A toy dinosaur rolls on wheels hidden in its feet. This is the upper shell of a foot, the same for left and right.

x runs rearward from the front axle, heights from the floor, on the foot's middle line.
- A sole closes the foot from below at a height of 17 mm.
- The lower leg lands on the foot at 34 mm, behind x = 28.
- A drive case 18.4 mm thick passes up through the foot. It leans 15.5 degrees forward, and its middle is at x = 52 at the ankle. From front to rear, square to its lean, it measures 20.2 mm in the foot and 23.4 mm higher up, and the shell is slipped over it from above. A boss on one side reaches 11.6 mm from the middle.
- Two lugs of that case must be held down; their tops are at (43.4, 20.4) and (67.3, 27.1).
- The front axle, 3 mm thick and 12 mm long, lies at a height of 12 mm with a 6 mm wheel in its middle. It pushes up with 18 N.
- Three claws have keys 4 mm wide that reach up to 22 mm, at x = −17 in the middle and x = −1, 20.4 mm to each side.

Volume: 200,000 a year.

One tool can serve both feet if the shell is symmetrical, and so it is: even the opening for the drive case has room for the boss on either side. The shell is injection moulded in ABS, with 1.5 mm walls and 1.8 mm at the flat toe fronts and the ankle's land.

At the ankle, a flat land at 34 mm carries the leg. The opening through it is 18.7 mm wide, 0.15 mm clear of the case on each side.

Ribs inside do the holding. Two end 0.1 mm above the lugs of the drive case. Two more stand beside the front wheel, just above the axle. Their ends are flat and the axle is round, so each touches it along a line 1.7 mm long. At 18 N, each takes 9 N on a strip that flattens to about 0.12 mm wide, and the pressure peaks at about 55 MPa. Under such a line, ABS starts to yield at about 1.7 times its strength of 40 MPa, or 68 MPa, so the ribs hold.

Slots 4.3 mm wide in the toe fronts take the claws' keys, which the sole then traps. Three bosses receive screws from below, so none shows on top. All ribs and bosses point down, and the mould opens straight.

The model, in FreeCAD:

```python
"""Foot cover."""

import FreeCAD as App
import Part
from FreeCAD import Vector
from math import atan2, copysign, cos, dist, exp, hypot, inf, pi, radians, sin, tan

SIDE = App.Placement(Vector(0, 0, 0), App.Rotation(Vector(1, 0, 0), 90))
WALL, LIMB_WALL = 1.8, 1.5
RIB = 1.1
DRAFT = 0.6  # ribs, bosses and bores
LEAN = 0.06  # a skin leans in from its parting line by this share of its shoulder
GAP = 0.15  # round a piece that is trapped between shells
DEEP = 50  # further than any skin stands from its seam
WHEEL_D = 24
WHEEL_WIDTH = 6
WHEELBASE = 58
ANKLE_Z = 34
FOOT_SEAM_Z = 17
FOOT_OUTLINE = [(77.4, 0, 12), (75.5, 12, 13), (69, 21, 13), (57, 25, 13), (40, 26, 12), (22, 28, 10), (8, 30, 9), (0, 29.5, 9), (-4.3, 25, 11), (-5, 18.5, 12), (-6.6, 13.2, 9),
                (-11.5, 11.5, 7.5), (-17, 10.5, 8), (-19.8, 5.5, 10), (-20.2, 0, 11)]
FOOT_CENTRE = (18, 0)
FOOT_TOP = 12.5  # above the seam
FOOT_RIDGES = [(5.2, 13, ((-14, 0), (10, 0), (30, 0))),  # instep
               (4, 10, ((-6, 0), (-1, 0))),  # middle knuckle
               (4.6, 10, ((2, 23), (9, 23))), (4.6, 10, ((2, -23), (9, -23))),  # side knuckles
               (7.5, 14, ((48, 0), (61, 0)))]  # rise to the ankle
TOES = [(-17, 0), (-1, 20.4), (-1, -20.4)]  # the flat fronts that carry the claws
CLAW_KEY_TOP = 22

SCREW_PILOT, SCREW_BOSS = 1.75, 4.2
JOINT = -1.2  # where a boss meets its well, counted from the seam

CASE_HALF = 9.2
CASE_R = 11.7
MOUNT_Z = 11.6
CASE_LUGS = [(9.8, 12.4), (9.8, -12.4)]
LEG_DRIVE = App.Placement(Vector(WHEELBASE, WHEEL_D / 2, 0), App.Rotation(Vector(0, 0, 1), 105.5))
FOOT_FIXINGS = [(18, 0), (56, 17.5), (56, -17.5)]


def spot(frame, x=0, y=0, z=0):
    """Where a point of that frame lies."""
    return frame.multVec(Vector(x, y, z))


def glide(rows, knots, at):
    """The row at a place between the knots, on a smooth curve through all rows."""
    k = min(max(sum(knot <= at for knot in knots) - 1, 0), len(knots) - 2)
    step = knots[k + 1] - knots[k]
    t = min(max((at - knots[k]) / step, 0), 1)

    def slope(i, column):
        sides = [(knots[j + 1] - knots[j], rows[j + 1][column] - rows[j][column]) for j in (i - 1, i) if 0 <= j < len(rows) - 1]
        return sum(rise / run ** 2 for run, rise in sides) / sum(1 / run for run, _ in sides)

    return [(1 + 2 * t) * (1 - t) ** 2 * a + t * t * (3 - 2 * t) * b + step * t * (1 - t) * ((1 - t) * slope(k, c) - t * slope(k + 1, c))
            for c, (a, b) in enumerate(zip(rows[k], rows[k + 1]))]


def table(rows, x):
    """The second column of a table at x in its first."""
    return glide(rows, [r[0] for r in rows], x)[1]


def even(rows, count, closed=False):
    """So many rows at even steps along the curve through the given ones."""
    rows = [rows[-1], *rows, *rows[:2]] if closed else rows
    knots = [0]
    for a, b in zip(rows, rows[1:]):
        knots.append(knots[-1] + dist(a[:2], b[:2]))
    first, last = (knots[1], knots[-2]) if closed else (0, knots[-1])
    return [glide(rows, knots, first + (last - first) * k / (count - (not closed))) for k in range(count)]


def nearest(line, x, y):
    """Distance from a point to a run of rows, in units of their third column if they have one."""
    best = inf
    for a, b in zip(line, line[1:]):
        dx, dy = b[0] - a[0], b[1] - a[1]
        t = min(max(((x - a[0]) * dx + (y - a[1]) * dy) / (dx * dx + dy * dy), 0), 1)
        best = min(best, hypot(x - a[0] - t * dx, y - a[1] - t * dy) / (a[2] + t * (b[2] - a[2]) if len(a) > 2 else 1))
    return best


def relief(ridges, x, y):
    """What the ridges (height, width, crest line) add to a skin at a point."""
    return sum(height * exp(-(nearest(line, x, y) / width) ** 2) for height, width, line in ridges)


def shoulder(t, fullness):
    """How far a skin has risen from its parting line at t, the share of its shoulder's width."""
    t = min(t, 1)
    low, high = 0.0, 1.0
    for _ in range(24):
        rise = (low + high) / 2
        low, high = (rise, high) if LEAN * rise + (1 - LEAN) * (1 - (1 - rise ** fullness) ** (1 / fullness)) < t else (low, rise)
    return rise


def toward(outline, centre, inner):
    """For each point of an outline, where its spoke to the centre crosses an inner loop."""
    bearings = sorted((atan2(y - centre[1], x - centre[0]), dist((x, y), centre)) for x, y in even(inner, 90, True))
    bearings = [(a + turn, r) for turn in (-2 * pi, 0, 2 * pi) for a, r in bearings]
    turns = [atan2(p[1] - centre[1], p[0] - centre[0]) for p in outline]
    return [(centre[0] + table(bearings, a) * cos(a), centre[1] + table(bearings, a) * sin(a)) for a in turns]


def between(outer, inner, share):
    return [(a[0] + (b[0] - a[0]) * share, a[1] + (b[1] - a[1]) * share) for a, b in zip(outer, inner)]


def under(rings, wall):
    """The rings one wall further in; the first and the last stay flat."""
    out = []
    for k, ring in enumerate(rings):
        before, after = rings[max(k - 1, 0)], rings[min(k + 1, len(rings) - 1)]
        ways = [(ring[(i + 1) % len(ring)] - ring[i - 1]).cross(after[i] - before[i]).normalize() for i in range(len(ring))]
        out.append([p - n * wall for p, n in zip(ring, ways)])
    out[0] = [Vector(p.x, p.y, q.z) for p, q in zip(out[0], rings[0])]
    out[-1] = [p - Vector(0, 0, wall) for p in rings[-1]]
    return out


def hoop(ring):
    curve = Part.BSplineCurve()
    curve.interpolate(Points=ring, PeriodicFlag=True, Tolerance=1e-6, Parameters=[float(k) for k in range(len(ring) + 1)])
    return Part.Wire([curve.toShape()])


def dome(rings):
    """A solid lofted through closed rings, of which the first and the last are flat."""
    return Part.makeLoft([hoop(ring) for ring in rings], True, False, False, 8)


def level(outline, z):
    return [Vector(p[0], p[1], z) for p in outline]


def cone(x, y, d, z0, z1, draft=DRAFT):
    """Round, d across at z0, and wider toward z1 by the draft (narrower if that is negative)."""
    far = d / 2 + (z1 - z0) * tan(radians(draft))
    return Part.makeCone(d / 2, far, z1 - z0, Vector(x, y, z0))


def block(x0, x1, y0, y1, z0, z1, draft=DRAFT):
    """A rectangle at z0 that grows toward z1 by the draft."""
    y0, y1 = min(y0, y1), max(y0, y1)
    grow = abs(z1 - z0) * tan(radians(draft))
    near = level([(x0, y0), (x1, y0), (x1, y1), (x0, y1)], z0)
    far = level([(x0 - grow, y0 - grow), (x1 + grow, y0 - grow), (x1 + grow, y1 + grow), (x0 - grow, y1 + grow)], z1)
    sides = [[near[i - 1], near[i], far[i], far[i - 1]] for i in range(4)]
    return Part.Solid(Part.Shell([Part.Face(Part.makePolygon([*side, side[0]])) for side in (near, far, *sides)]))


def oval(length, width, count=24):
    return [(length / 2 * cos(2 * pi * k / count), width / 2 * sin(2 * pi * k / count)) for k in range(count)]


def both_sides(half):
    """An outline from one half of it, which starts and ends on the X axis."""
    return [*half, *[(p[0], -p[1], *p[2:]) for p in half[-2:0:-1]]]


def height_of(body, x, y):
    line = Part.makeLine(Vector(x, y, -1), Vector(x, y, DEEP))
    return max(v.Z for v in line.common(body).Vertexes)


def bosses(fixings, room):
    """Ribs and notches of the half that the screws bite into."""
    ribs, notches = [], []
    for x, y in fixings:
        ribs.append(cone(x, y, SCREW_BOSS, JOINT, DEEP, 0.55))
        notches.append(cone(x, y, SCREW_PILOT, JOINT, min(JOINT + 9 * SCREW_PILOT, height_of(room, x, y) - 1), -0.55))
    return ribs, notches


def closed(outline):
    rim = even(outline, 120, True)
    return [*rim, rim[0]]


def foot_outline():
    return even(both_sides(FOOT_OUTLINE), 84, True)


def foot_rings():
    rim, outline = closed(both_sides(FOOT_OUTLINE)), foot_outline()
    crown = toward(outline, FOOT_CENTRE, [(FOOT_CENTRE[0] + x, y) for x, y in oval(2, 1)])
    ridges = [(height, width, even(points, 5 * len(points))) for height, width, points in FOOT_RIDGES]
    top = lambda x, y: FOOT_TOP + relief(ridges, x, y)
    shares = [1 - cos(k * pi / 36) for k in range(1, 18)]
    middle = [[Vector(x, y, top(x, y) * shoulder(nearest(rim, x, y), 2)) for x, y in between(outline, crown, share)] for share in shares]
    return [level(outline, 0), *middle, level(crown, top(*FOOT_CENTRE))]


def foot_skin(rings):
    """The dome through the rings, with a skirt that runs on below the seam."""
    skirt = [[Vector(p.x + k * (p.x - q.x) / 2, p.y + k * (p.y - q.y) / 2, -1.5 * k) for p, q in zip(*rings[:2])] for k in (3, 2, 1)]
    return dome(skirt + rings)


def toe_fronts(skin, room):
    """Skin and room of a foot's half, with a flat wall at the front of each toe."""
    fronts = lambda back: [block(x - 15, x + back, *((-15, 15) if not y else (copysign(12 - back, y), 2 * y)), -1, 30) for x, y in TOES]
    return skin.cut(fronts(0)), room.cut(fronts(WALL))


def claw_slots(reach):
    return [block(x - 1, x + WALL + 1, y - 2.15, y + 2.15, reach + GAP, -1) for x, y in TOES]


# with z up from the seam
land = ANKLE_Z - FOOT_SEAM_Z
rings = foot_rings()
skin, room = toe_fronts(foot_skin(rings), foot_skin(under(rings, LIMB_WALL)))
skin = skin.cut(block(28, 90, -30, 30, land, DEEP, 50))
room = room.cut(block(27, 90, -30, 30, land - WALL, DEEP, 50))

ribs, notches = bosses(FOOT_FIXINGS, room)
axle = WHEEL_D / 2 - FOOT_SEAM_Z
ribs += [block(-0.9, 0.9, way * (WHEEL_WIDTH / 2 + 0.9), way * (WHEEL_WIDTH / 2 + 2.6), axle + 1.55, DEEP) for way in (1, -1)]  # they hold the front axle down
ribs += [block(-4, 4, way * (WHEEL_WIDTH / 2 + 1.2), way * (WHEEL_WIDTH / 2 + 1.2 + RIB), axle + 2.9, DEEP) for way in (1, -1)]
# two ribs bear on the lugs of the gearbox; the front one leans with it
front, rear = [spot(LEG_DRIVE, *lug) + Vector(0, SCREW_BOSS / 2 + 0.3 - FOOT_SEAM_Z, 0) for lug in CASE_LUGS]
ribs += [block(front.x - 7, front.x, -1.5, 1.5, front.y, DEEP), block(rear.x - 1.2, rear.x + 8, -1.5, 1.5, rear.y, DEEP)]

middle = spot(LEG_DRIVE, 22).x
window = [block(middle - x, middle + x, -y - GAP, y + GAP, land - WALL - 3, DEEP) for x, y in ((12.7, CASE_HALF), (3.4, MOUNT_Z))]  # for the gearbox and its boss
beyond = Part.makeBox(90, 40 - (CASE_R + 0.3), 18, Vector(-20, CASE_R + 0.3, -9))
beyond = beyond.transformed((SIDE * LEG_DRIVE).toMatrix()).translated(Vector(0, 0, -FOOT_SEAM_Z))
lean = block(middle - 12.5, front.x + 1, -2.2, 2.2, front.y - 0.5, DEEP).cut(beyond)
notches += claw_slots(CLAW_KEY_TOP - FOOT_SEAM_Z)

# below the seam only the ribs and bosses remain
below = Part.makeBox(200, 200, 6, Vector(-100, -100, -6))
hollow = room.fuse(below).cut(ribs)

shell = skin.cut(hollow)
for tool in [*window, lean, *notches]:
    shell = shell.cut(tool)

result = shell.removeSplitter()
Part.show(result)
```
